Behind the shoulder of a welding arm, two motor plugs and their cables hang where a swinging cable sleeve can knock them. Design the shield.

Take the midpoint between two M5 threads as datum; they lie 12.4 mm above and below it, in a vertical flat land that ends 7 mm behind them.
- Cover the zone from 20 to 80 mm behind the datum and from 60 mm below it up to its level.
- In front, a round flange of 110 mm radius has its axis 117.9 mm ahead of the datum. Stay clear of it.
- A plastic hood begins 8 mm from the land's face, from 49 mm below the datum upward, and leans away from the land by 3° as it rises.

Assume a push of 100 N anywhere, toward the hood, which must not be touched. Welding spatter lands here. We build 300 arms a year.

With only 8 mm of depth and nothing to reach around, a flat plate is enough: 3 mm S355, laser-cut and powder-coated, with no bends. It leaves 5 mm to the hood. The M5 cap heads reach 8 mm from the land, but the hood has leaned back to 9.7 mm at the lower one, so they clear it by 1.7 mm.

The plate runs 140 mm behind the screws and from 63 mm below the datum to 23 mm above, so it covers the plugs with a margin. Its front edge passes the round flange with 2.5 mm to spare.

It is a cantilever. At the far corner, 100 N gives 14 N m at the screws. There the plate is 86 mm high less two 5.5 mm holes, so the stress is 14,000 / (75 × 3² / 6) = 125 MPa, well below yield. The corner moves about 3 mm, within the 5 mm gap. The screws sit only 5.3 mm from the front edge on which the plate pries, so together they take about 2.7 kN, which two M5 hold. The corners are rounded for the cables' sake.

The part in CadQuery (millimetres):

```python
"""Cable guard. x runs forward and y up; the brief's datum is at (32.1, 525), and the face z = 3 lies on the land."""

from math import cos, radians, sin
import cadquery as cq

CLEARANCE = {5: 5.5}  # ISO 273 medium


def polar(r, angle, about):
    return about[0] + r * cos(radians(angle)), about[1] + r * sin(radians(angle))


SHOULDER = (150, 525)  # axis of the round flange
LABEL_PLATE_SCREWS = [polar(118.5, a, SHOULDER) for a in (174, 186)]
LABEL_PLATE = [(-108, 462), (36, 462), (38, 548), (8, 548), (4, 539), (-80, 539)]

result = (
    cq.Workplane("XY")
    .polyline(LABEL_PLATE)
    .close()
    .extrude(3)
    .edges("|Z and (not <X)")
    .fillet(3)
    .edges("|Z and <X")
    .fillet(2)
    .faces(">Z")
    .workplane(origin=(0, 0, 0))
    .pushPoints(LABEL_PLATE_SCREWS)
    .hole(CLEARANCE[5])
)
```
